We need a pivot pin for the knee of a robot's boom, 40 a year. Two parallel plates, each 2.5 mm thick with an 8.00 mm bore, stand 12 mm apart over their outer faces. Between them swings a link with a brass bush, 8.00 mm bore and 6.3 mm long over its flange.

The pin must hold the plates at that 12 mm and leave the link free, however hard it is fastened. The plates are sheet that may come 0.3 mm too thick. A steel washer for M5, 15 mm across and 1.2 mm thick, and an M5 lock nut are available for the side away from the cables. Cables loop past about 15 mm away and must not snag: on one of the two booms they pass the outer side, on the other the inner side, and there the outer side has room for the nut.

The load is small, 26 N across the pin when the boom pushes against something. The link swings through about 70°.

With 26 N on an 8 mm pin, strength settles nothing. What matters is that tightening must not pinch the joint. So I turn a shoulder pin: 7.96 mm diameter, 12 mm from head to step, then 10 mm of M5. The nut pulls the washer against the step, and the plates keep their 12 mm. If both plates are 0.3 mm thick over size, 6.4 mm is left between them, still enough for the 6.3 mm bush.

The 0.04 mm under the bores lets the link turn without rattle. A short relief behind the step lets the thread run out, so the washer seats flat.

The head is 13 mm across and only 2 mm high, with a chamfered edge, so the cables slide past. Where they pass the inner side, the pin goes in from there, with washer and nut on the outer side: the thread stands 10 mm out from the plate, and would leave the cables only about 5 mm. A 3 mm hexagon socket holds the pin while the nut is tightened. Free-cutting 303 stainless turns well in small lots and needs no plating, which would eat into the fit.

CAD program (CadQuery, mm):

```python
"""Boom pin."""

import math

import cadquery as cq

LEAD_IN = 0.3
PLAY = 0.04  # a pin is this much under its reamed bush
TOP_T = 2.5
TOP_GAP = 7
TOP_W = TOP_GAP + 2 * TOP_T
HEAD_D, HEAD_T = 13, 2
KNEE_D = 8
PIN_THREAD = 10
PIN_RELIEF = 1.2
PIN_SOCKET = 3
PIN_SHOULDER = TOP_W

d, seat = KNEE_D - PLAY, -PIN_SHOULDER
end = seat - PIN_THREAD

# (diameter, z)
points = [
    (0, end),
    (3.8, end),
    (5, end + 0.6),
    (5, seat - PIN_RELIEF),
    (3.8, seat - PIN_RELIEF),
    (3.8, seat),
    (d - 2 * LEAD_IN, seat),
    (d, seat + LEAD_IN),
    (d, 0),
    (HEAD_D, 0),
    (HEAD_D, HEAD_T - 0.5),
    (HEAD_D - 1, HEAD_T),
    (0, HEAD_T),
]
pin = (
    cq.Workplane("XZ")
    .polyline([(dia / 2, z) for dia, z in points])
    .close()
    .revolve(360, (0, 0, 0), (0, 1, 0))
)

head_top = cq.Workplane("XY", origin=(0, 0, HEAD_T))
key_socket = head_top.polygon(6, PIN_SOCKET / math.cos(math.pi / 6)).extrude(-2)  # key socket
pin = pin.cut(key_socket)

socket_drill = cq.Workplane("XY", origin=(0, 0, HEAD_T)).circle(PIN_SOCKET / 2).extrude(-3)
pin = pin.cut(socket_drill)

result = pin
```
